This deck carries a mobile robot's liquid system and blower; 12 a year. From midway between the drive wheels, x forward, y left, 40 mm square posts pass through at x −220 and 246, y ±110. M3 screws hold the tank (x −478/−292, y −121.3/25.3), pump (−458/−312, 115), blower (−178/−22, −193.3/−106.7), sensor (127/193, 0), service panel (45/205, −202) and fan wall (395, ±60). Cable bushings need 60 mm at (85, 50) and 30 mm at (30, −40), (−245, 20) and (335, ±150); the drip tray's 10 mm drain stub passes at (−286, −10). Screws below, at x 363, y ±40 and ±75, are driven from above. Covers leave room to y ±267, x −517 and 440, with corner radii of 87 mm behind and 147 mm in front, from x 303. A scanner forbids supports behind x −240, where 125 N rest at x −385.

The deck is one flat sheet of S235, 3 mm thick, 937 mm long and 524 mm wide. The laser cuts its outline and openings in one go; the M3 threads are then drilled and tapped, and the deck is welded to the posts.

The overhang is the hard case. 125 N at 145 mm behind the posts is 18.1 N m. The sheet's own 32 N there, at 134 mm, add 4.3 N m: 22.4 N m in all. Between the openings at the posts about 410 mm of width remain; over 410 × 3²/6 = 615 mm³ that gives 36 MPa, if all of it shares the load.

Post openings are 41.6 mm square and set 0.8 mm toward the centre line. Each post is pushed against its opening's outer edge, so the deck fixes the posts' pitch across the cabinet.

The drain hole is 15 mm for a 10 mm stub. Four 12 mm holes let a driver reach the screws below.

CAD program (FreeCAD, mm):

```python
"""Middle deck. z is the height above the floor; the deck's underside lies at 288."""

import math
import FreeCAD as App
import Part
from FreeCAD import Vector

HALF_WIDTH = 270
WALL = 3  # of all covers
BODY_REAR = -520
REAR_R = 90
NOSE, NOSE_R, CORNER_R = 474, 500, 150
WAIST_LOW = 288
PORT_AT = (125, 357)
WINDOW_Z = 498
PLATE_Z = 40
PLATE_T = 5
FLOOR = PLATE_Z + PLATE_T
FRAME_HALF = HALF_WIDTH - WALL - PLATE_T
POST = 40
POST_WALL = 2
POST_X = (-220, 246)
POST_Y = 110
POST_PLAY = 1.6
SHEET_T = 3
SHELF_Z = 650
MID_DECK, SHELF = WAIST_LOW + SHEET_T, SHELF_Z + SHEET_T
MID_WAYS = (((85, 50), 60), ((30, -40), 30), ((-245, 20), 30), ((335, -150), 30), ((335, 150), 30))  # cable ways: place, diameter
SERVICE_Y = -222
SERVICE_HOLES = 160
FAN_X = 415
CAMERA = (30, 90, 28)
FAN_WALL = (180, WINDOW_Z - CAMERA[0] / 2 - MID_DECK, 30)
CHARGE_HOLES = 80
CHARGE_HOLE_X = 363
DRIVER_HOLE = 12
TRAY_X = -385
TRAY = (216, 330, 30)
TRAY_TOP = MID_DECK + TRAY[2]
DRAIN_AT = (-286, -10)
DRAIN_WAY = 15
EAR = 16
UNITS = {
    "Wheel driver": (FLOOR, (-125, 0), (100, 150, 45), 2),
    "Tank": (TRAY_TOP, (TRAY_X, -48), (170, 220, 290), 2),
    "Pump": (TRAY_TOP, (TRAY_X, 115), (130, 70, 70), 1),
    "Blower": (MID_DECK, (-100, -150), (140, 130, 150), 2),
    "Inertial sensor": (MID_DECK, (160, 0), (50, 40, 20), 1),
    "Arm controller": (SHELF, (-390, 0), (130, 200, 70), 2),
    "Router": (SHELF, (-400, -185), (100, 70, 28), 1),
    "Computer": (SHELF, (70, -165), (200, 130, 45), 2),
    "Converter": (SHELF, (60, 195), (160, 95, 40), 1),
    "Fuse block": (SHELF, (-130, 200), (100, 60, 40), 1),
    "Output module": (SHELF, (95, -30), (100, 70, 45), 1),
    "Contactor pair": (SHELF, (-60, 85), (110, 60, 60), 1),
    "Safety controller": (SHELF, (120, 75), (120, 90, 80), 1),
    "Brake release": (SHELF, (-400, 175), (100, 70, 50), 1),
}
BATTERY_X = 210
BATTERY = (290, 172, 156)
BATTERY_HOLES = 150


def sin(degrees):
    return math.sin(math.radians(degrees))


def cos(degrees):
    return math.cos(math.radians(degrees))


def holes(places, d, depth):
    """Plain or tapped holes, from each place down its z."""
    return [Part.makeCylinder(d / 2, depth, Vector(x, y, z - depth)) for x, y, z in places]


def at_height(points, z):
    return [(x, y, z) for x, y in points]


CORNER_Y = HALF_WIDTH - CORNER_R
CORNER_TURN = math.degrees(math.asin(CORNER_Y / (NOSE_R - CORNER_R)))  # where the corner runs into the nose
CORNER_X = NOSE - NOSE_R + (NOSE_R - CORNER_R) * cos(CORNER_TURN)


def plan_view(z, rear, inset=0):
    """The cabinet seen from above: straight sides, two round corners behind, and a nose of three arcs."""
    half, back = HALF_WIDTH - inset, rear + inset
    rear_r, r = REAR_R - inset, CORNER_R - inset
    rear_mid = rear_r * (1 - cos(45))
    turn_mid = (90 + CORNER_TURN) / 2
    blend = (CORNER_X + r * cos(CORNER_TURN), CORNER_Y + r * sin(CORNER_TURN))
    middle = (CORNER_X + r * cos(turn_mid), CORNER_Y + r * sin(turn_mid))

    def line(*points):
        return Part.LineSegment(*[Vector(x, y, z) for x, y in points]).toShape()

    def arc(*points):
        return Part.Arc(*[Vector(x, y, z) for x, y in points]).toShape()

    return Part.Face(Part.Wire([
        line((CORNER_X, half), (back + rear_r, half)),
        arc((back + rear_r, half), (back + rear_mid, half - rear_mid), (back, half - rear_r)),
        line((back, half - rear_r), (back, rear_r - half)),
        arc((back, rear_r - half), (back + rear_mid, rear_mid - half), (back + rear_r, -half)),
        line((back + rear_r, -half), (CORNER_X, -half)),
        arc((CORNER_X, -half), (middle[0], -middle[1]), (blend[0], -blend[1])),
        arc((blend[0], -blend[1]), (NOSE - inset, 0), blend),
        arc(blend, middle, (CORNER_X, half)),
    ]))


POSTS = [(x, side * POST_Y) for x in POST_X for side in (-1, 1)]
BATTERY_SCREWS = [(BATTERY_X + (BATTERY[0] + EAR) / 2, side * BATTERY_HOLES / 2) for side in (-1, 1)]
SERVICE_SCREWS = [(PORT_AT[0] + dx, SERVICE_Y + 20) for dx in (-SERVICE_HOLES / 2, SERVICE_HOLES / 2)]
FAN_WALL_SCREWS = [(FAN_X - 20, side * FAN_WALL[0] / 3) for side in (-1, 1)]
CHARGE_SCREWS = [(CHARGE_HOLE_X, side * CHARGE_HOLES / 2) for side in (-1, 1)]


def ear_points(name):
    """The screw holes of a bought box, about its own centre."""
    _, _, (length, width, _), count = UNITS[name]
    return [(side * (length + EAR) / 2, y) for side in (-1, 1) for y in ((0,) if count == 1 else (-width / 3, width / 3))]


def unit_screws(low, high):
    """The tapped holes for all the boxes that stand between two heights."""
    return [(at[0] + x, at[1] + y) for name, (floor, at, _, _) in UNITS.items() if low <= floor <= high for x, y in ear_points(name)]


MID_TAPS = unit_screws(MID_DECK, TRAY_TOP) + SERVICE_SCREWS + FAN_WALL_SCREWS


def post_hole(x, y, low):
    size = POST + POST_PLAY
    box = Part.makeBox(size, size, SHEET_T, Vector(x - size / 2, y - size / 2, low))
    return box.makeFillet(2 * POST_WALL, [e for e in box.Edges if e.BoundBox.ZLength > SHEET_T / 2])


def deck(low, ways, taps, front):
    sheet = plan_view(low, BODY_REAR, HALF_WIDTH - FRAME_HALF).extrude(Vector(0, 0, SHEET_T))
    sheet = sheet.common(Part.makeBox(front - BODY_REAR, 2 * HALF_WIDTH, SHEET_T, Vector(BODY_REAR, -HALF_WIDTH, low)))
    cuts = [post_hole(x, y - math.copysign(POST_PLAY / 2, y), low) for x, y in POSTS]  # each post is pushed against its hole's outer edge
    for at, d in ways:
        cuts += holes(at_height([at], low + SHEET_T), d, SHEET_T)
    cuts += holes(at_height(taps, low + SHEET_T), 3, SHEET_T)
    return sheet.cut(cuts)


middle = deck(WAIST_LOW, MID_WAYS, MID_TAPS, FAN_X + 10)
middle = middle.cut(
    holes(at_height(BATTERY_SCREWS + CHARGE_SCREWS, MID_DECK), DRIVER_HOLE, SHEET_T)
    + holes([(*DRAIN_AT, MID_DECK)], DRAIN_WAY, SHEET_T)
)

result = middle.removeSplitter()
Part.show(result)
```
